- A robot's base joint is stopped by a loose steel bar that flips from side to side in an open-fronted pocket. This part shuts the pocket's front and keeps the bar and its pin in.
- Datum: the pin's axis on the pocket block's front face; x across, y up.
- Block face: x ±130, y −39 to 105 mm.
- Pocket: 26 mm deep, round at the bottom with a radius of 30.3 about the datum, and widening upward to 118 mm at y = 105, where it is open.
- Bar: 25 mm thick, free to swing. The 20 mm pin ends 1 mm below the face and has nothing else to hold it.
- Threads: M8 at (±106, −16) and (±106, 82).
- In an overrun the bar is struck with about 78 kN in its own plane. It must not escape forward.
- Floor level, with spatter and dust. 1,000 a year.

The blow runs in the bar's plane and goes into the pocket's flanks, so the cover takes only what tries to tip the bar outward. A flat plate is enough: 6 mm S235, laser-cut, held by four M8 screws through 9 mm holes.

It stays flat on its inside. The pocket is 1 mm deeper than the bar is thick, so the bar swings freely behind it. The pin can creep only 1 mm before it meets the plate, which saves a circlip.

The plate measures 252 × 136 mm, from y = −35 to 101, and stops 4 mm inside the block's edges. At the bottom it laps the pocket's round end by 4.7 mm. The top of the pocket stays open for the bar.

Corners are rounded to 8 mm, and the blank is tumbled and powder-coated.

The model, in FreeCAD:

```python
"""Stop cover."""

import FreeCAD as App
import Part
from FreeCAD import Vector


def corners(x0, x1, y0, y1):
    return (x0, y0), (x1, y0), (x1, y1), (x0, y1)


thickness = 6
radius = 8
d = 9  # clearance for M8
spots = corners(-106, 106, -16, 82)

outline = Part.makePolygon([Vector(x, y, 0) for x, y in corners(-126, 126, -35, 101)] + [Vector(-126, -35, 0)])
piece = Part.Face(outline).extrude(Vector(0, 0, thickness))
upright = [e for e in piece.Edges if e.BoundBox.ZLength > thickness / 2]
piece = piece.makeFillet(radius, upright)

holes = [Part.makeCylinder(d / 2, thickness + 2, Vector(x, y, -1)) for x, y in spots]
piece = piece.cut(holes)

result = piece
Part.show(result)
```
